A dredger's head hangs on hinge pins and is lifted by hydraulic cylinders. On each side two upright plates hold these pins; this is the outer one. Origin: the hinge axis; y to the rear, z up.

- Hinge pin: 24.94 diameter at the origin, up to 4 kN on this plate.
- Cylinder pin: 19.94 diameter at y −15, z 135. It pulls with 8 kN, forward, from 15° down to 11° up as the head rises.
- Inner face: the end of a tube beam is welded on, y 150 to 230, z −20 to 30.
- Outer face: a mounting plate, 148 × 68, centred on y 190, z 3, is welded on. Its M12 threads at y 190 ± 56, z −13 and 19, and a 10 mm dowel hole at its centre, are cut after welding. The tools run on past it.
- A track belt runs 22 outside the inner face.

Wet and silty; 120 a year.

Both pins and the beam lie in one plane, so a flat plate does the job: stainless 304, 10 thick, cut by laser, with 12 left to the belt. The pin holes are reamed after welding, in line with the inner plate's.

At the rear the outline reaches 10 or more past the mounting plate on every side, which gives the weld its land. Five 15 mm holes stand behind the M12 threads and the dowel hole, so that drills and taps run out freely.

Forward of the beam the plate narrows to a neck that rises to the cylinder pin. The hardest section lies just ahead of the mounting plate, 94 high. With the head lowest, the 8 kN makes 1.30 kN·m there, and 1.30 kN·m / (10 × 94² / 6) is 88 MPa. That is well under 304's yield. The three front corners are rounded to 22.

The inside corner at y 106, z 47 is rounded to 22 too. It lies on the pulled edge of that hardest section, and the 88 MPa leaves out its notch. From a sharp corner a crack can grow as the head is lifted again and again. A radius of 22 on a height of 94 raises the stress by half at most, to 88 × 1.5 = 132 MPa, still under the 205 MPa at which 304 yields. The rounding only adds metal, and the weld keeps its land.

The part in CadQuery (millimetres):

```python
"""Outer tower, drawn flat: x runs to the rear and y up, and the hinge axis stands at PIVOT, not at the origin.
The beam is welded all round to its inner face, the mounting plate (BEAM_END) to its outer; drills and taps run out in its holes."""

import cadquery as cq

BEAM_YS = (780, 1080)
BEAM_W = 80
BEAM_BOLTS = [(u, v) for u in (-56, 56) for v in (137, 169)]
BEAM_END_W = 148
BEAM_END_H = 68
BEAM_END_Z = 153
PIVOT = (590, 150)
ANCHOR = (575, 285)
TOWER_T, TOWER_LOW, WELD_LAND = 10, 100, 10
PIVOT_D = 25
PIN_D = 20
TOWER_RELIEF = 15


def tower_plate(reach, top):
    """Its foot lies reach to either side of the front beam's middle."""
    front, rear = BEAM_YS[0] - reach, BEAM_YS[0] + reach
    return (
        cq.Workplane("XY")
        .polyline([
            (PIVOT[0] - 30, PIVOT[1] - 38),
            (BEAM_YS[0] - BEAM_W / 2, TOWER_LOW),
            (rear, TOWER_LOW),
            (rear, top),
            (front, top),
            (ANCHOR[0] + 12, ANCHOR[1] + 28),
            (ANCHOR[0] - 28, ANCHOR[1] + 28),
        ])
        .close()
        .extrude(TOWER_T)
        .edges("|Z")
        .sort(lambda e: e.Center().x)[:4]
        .fillet(22)  # the front corners, and the inside one, where a crack could start
        .pushPoints([PIVOT])
        .circle(PIVOT_D / 2)
        .cutBlind(TOWER_T)
        .pushPoints([ANCHOR])
        .circle(PIN_D / 2)
        .cutBlind(TOWER_T)
    )


tower = (
    tower_plate(BEAM_END_W / 2 + WELD_LAND, BEAM_END_Z + BEAM_END_H / 2 + WELD_LAND)
    .pushPoints([(BEAM_YS[0] + u, v) for u, v in (*BEAM_BOLTS, (0, BEAM_END_Z))])
    .circle(TOWER_RELIEF / 2)
    .cutBlind(TOWER_T)
)

result = tower
```
